You're designing the body of a 1 kW servo motor, 90 mm long. Measure from its front end face and the shaft axis. Shield spigots 5 mm long with O-rings enter both ends, 118 mm across in front and 121 mm behind. Each shield has four M5 screws on a 136 mm circle, the first 31° clockwise from the top seen from the rear, reaching up to 11.5 mm in. The stator core, 120.2 ±0.055 mm by 48 mm, starts 21 mm back. The body alone holds it against 12 N m, at 100 °C with the core at 110 °C, and sheds some 40 W plus iron loss to still air. On top, centred 66.5 mm back and seated 64.3 mm above the axis, stands a 42 mm square connector box: M3 screws 14 x 26 mm apart (along x across), 3 mm pins 27 mm apart across, a 13.2 mm grommet 7 mm behind centre, an M4 earth screw 8.5 mm ahead and 2 mm left. A 30 x 39 mm label is centred 30 mm back. Stay within 130 mm square. 10,000 a year.

Heat, and an outline that can stay the same from end to end, point to a finned extrusion in 6063, sawn to 90 mm. The bores step up towards the rear, 118, 120 and 121 mm, so one chucking cuts them all and the core drops in from behind against a 1 mm shoulder. It is shrunk in, 0.2 mm tight: at 160 °C the seat grows 0.39 mm and clears the largest core.

The section is a round tube with four arms 82 mm wide. Grooves 2.5 mm wide follow the tube, up to 7 mm deep, and leave 3.1 mm of wall at the core. Over the shield screws they are only 2.4 mm deep, which keeps 1.3 mm above the threads; a 7 mm groove would cut into them. The middle of the top stays plain for label and box. There I mill one flat, 0.2 mm deep, so that the extrusion's tolerance doesn't reach the box's gasket. The pins' holes are reamed to 2.98 mm to hold them.

The model, in build123d:

```python
"""Housing, with its front end face on z = 0, z to the rear along the shaft's axis and y up.

HOUSING_AT, STACK_AT and PEDESTAL_AT count from the motor's mounting face, 14 mm ahead of that end face. The pedestal is the connector box.
"""

import math
from build123d import *

LEAD_IN = 0.5
DRAFT = 1.5
PITCH = {3: 0.5, 4: 0.7, 5: 0.8, 6: 1}
DRILL_POINT = 118
FLANGE_T = 14
SHIELD_SCREW_CIRCLE, SHIELD_SCREW_ANGLE = 136, 59
HOUSING_AT, HOUSING_L = FLANGE_T, 90
HOUSING_W, HOUSING_ARM = 129, 82
GROOVE_W, GROOVE_FIRST, GROOVE_PITCH, GROOVES = 2.5, 3.9, 4.7, 8  # on each half of a side
GROOVE_ROOT_D, GROOVE_DEEPEST, GROOVE_OVER_SCREW = 126.6, 7, 2.4
LAND_GROOVES = 4  # left out on each half of the top, for the label and the pedestal
FLUTES, FLUTE_W, FLUTE_DEPTH = (52.5, 57, 61.3), 2.2, 1.2  # in the flanks of the arms
FIN_TIP = 0.4
FRONT_REGISTER, STATOR_SEAT, REAR_REGISTER = 118, 120, 121
SHIELD_THREAD, SHIELD_DRILL = 14, 17
LEAD_HOLE = 16
SKIM, SKIM_OUTLINE = 0.2, (42, 46, 6.5)  # one flat across the land for the pedestal's gasket, its pad and the earth lug: length, width, corner
DOWEL_D = 3
DOWEL_SPAN = 27
DOWEL_DEPTH = 3.5
DOWEL_DRILL = 4.1
DOWEL_SEAT_D = DOWEL_D - 0.02  # reamed under size, so that no pin works loose among the terminals
PEDESTAL_AT = 80.5
PEDESTAL_SCREWS = (14, 26)  # along and across the motor
GROMMET_AT = 7
EARTH_AT = (-8.5, -2)
SHEET, LAMINATIONS = 0.5, 96
STACK = SHEET * LAMINATIONS
STACK_AT = HOUSING_AT + (HOUSING_L - STACK) / 2


def polar(r, angle):
    return r * math.cos(math.radians(angle)), r * math.sin(math.radians(angle))


def lean(height, angle=DRAFT):
    return height * math.tan(math.radians(angle))


def outline(points, plane=Plane.XY):
    """A face through corners (u, v) or (u, v, radius)."""
    with BuildSketch(plane) as face:
        Polygon(*[p[:2] for p in points], align=None)
        for u, v, radius in (p for p in points if len(p) > 2):
            fillet(face.vertices().sort_by_distance((u, v, 0))[0], radius)
    return face.sketch


def half_section(points):
    """Corners (r, z), to be revolved about z."""
    return outline(points, Plane.XZ)


def tapped_hole(size, thread, drilled):
    """The room of a blind tapped hole, from z = 0 down."""
    r, core = size / 2, (size - PITCH[size]) / 2
    with BuildPart() as room:
        revolve(half_section([(0, 0), (r, 0), (r, -thread), (core, -thread), (core, -drilled), (0, -drilled - lean(core, 90 - DRILL_POINT / 2))]), Axis.Z)
    return room.part


def around(circle, count, start):
    return [polar(circle / 2, start + k * 360 / count) for k in range(count)]


def grid(a, b):
    return [(i * a / 2, j * b / 2) for i, j in ((1, 1), (-1, 1), (-1, -1), (1, -1))]


SHIELD_SCREWS = around(SHIELD_SCREW_CIRCLE, 4, SHIELD_SCREW_ANGLE)
FOOT_SCREWS = grid(*PEDESTAL_SCREWS)
DOWELS = around(DOWEL_SPAN, 2, 90)
UNDERSIDE = (180, 0, 0)
UPRIGHT = Location(Plane((0, 0, 0), x_dir=(0, 0, 1), z_dir=(0, 1, 0)))  # on top of a piece on the axis: z up, x to the rear


def groove_depth(across):
    """The grooves follow the tube; those over a shield screw stay shallow."""
    if abs(across - SHIELD_SCREWS[0][0]) < GROOVE_PITCH:
        return GROOVE_OVER_SCREW
    return min(HOUSING_W / 2 - math.sqrt((GROOVE_ROOT_D / 2) ** 2 - across**2), GROOVE_DEEPEST)


def groove(width, depth, root):
    """The room between two round-tipped fins, from y = 0 down."""
    w, lip = width / 2, width / 2 + 1.5 * FIN_TIP
    return outline([(-lip, 1), (-lip, 0), (-w, 0, FIN_TIP), (-w, -depth, root), (w, -depth, root), (w, 0, FIN_TIP), (lip, 0), (lip, 1)])


def housing_section():
    """The extruded section: a tube with four finned arms. The underside is like the sides"""
    half, arm = HOUSING_W / 2, HOUSING_ARM / 2
    flute, cuts = groove(FLUTE_W, FLUTE_DEPTH, FIN_TIP), []
    for way in (1, -1):
        cuts += [Rot(0, 0, 90 * side) * Pos(way * arm, out) * Rot(0, 0, -90 * way) * flute for out in FLUTES for side in range(4)]
        for k in range(GROOVES):
            across = way * (GROOVE_FIRST + k * GROOVE_PITCH)
            gap = groove(GROOVE_W, groove_depth(across), 2 * FIN_TIP)
            cuts += [Rot(0, 0, 90 * side) * Pos(across, half) * gap for side in range(4) if side or k >= LAND_GROOVES]
    with BuildSketch() as section:
        Circle(half - 0.1)
        RectangleRounded(HOUSING_W, HOUSING_ARM, FIN_TIP)
        RectangleRounded(HOUSING_ARM, HOUSING_W, FIN_TIP)
        add(cuts, mode=Mode.SUBTRACT)
    return section.sketch


def dowel_hole():
    """Reamed to the pin's depth, from z = 0 down."""
    r, drilled = DOWEL_SEAT_D / 2, DOWEL_D / 2 - 0.1
    with BuildPart() as room:
        revolve(half_section([(0, 0), (r, 0), (r, -DOWEL_DEPTH), (drilled, -DOWEL_DEPTH), (drilled, -DOWEL_DRILL), (0, -DOWEL_DRILL - lean(drilled, 90 - DRILL_POINT / 2))]), Axis.Z)
    return room.part


PEDESTAL_SEAT = Pos(0, HOUSING_W / 2 - SKIM, PEDESTAL_AT - HOUSING_AT) * UPRIGHT

front, seat, rear = FRONT_REGISTER / 2, STATOR_SEAT / 2, REAR_REGISTER / 2
stop = STACK_AT - HOUSING_AT
with BuildPart() as housing:
    extrude(housing_section(), amount=HOUSING_L, dir=(0, 0, 1))
    # front register, stator seat with its shoulder, rear register
    revolve(half_section([
        (0, 0), (front + LEAD_IN, 0), (front, LEAD_IN), (front, stop), (seat, stop), (seat, stop + STACK + 1), (rear, stop + STACK + 3),
        (rear, HOUSING_L - LEAD_IN), (rear + LEAD_IN, HOUSING_L), (0, HOUSING_L)]), Axis.Z, mode=Mode.SUBTRACT)
    with Locations(*[Location(p, UNDERSIDE) for p in SHIELD_SCREWS], *[(*p, HOUSING_L) for p in SHIELD_SCREWS]):
        add(tapped_hole(5, SHIELD_THREAD, SHIELD_DRILL), mode=Mode.SUBTRACT)
    # the pedestal's seat: way for the phase leads, two pins, M3 for its screws, M4 for the earth
    with BuildSketch(Plane(PEDESTAL_SEAT)):
        RectangleRounded(*SKIM_OUTLINE)
    extrude(amount=SKIM, mode=Mode.SUBTRACT)
    for d, centres in ((LEAD_HOLE, [(GROMMET_AT, 0)]), (3, FOOT_SCREWS), (4, [EARTH_AT])):
        with Locations(*[PEDESTAL_SEAT * Pos(*p) for p in centres]):
            Hole(d / 2, depth=10)
    with Locations(*[PEDESTAL_SEAT * Pos(*p) for p in DOWELS]):
        add(dowel_hole(), mode=Mode.SUBTRACT)

result = housing.part
```
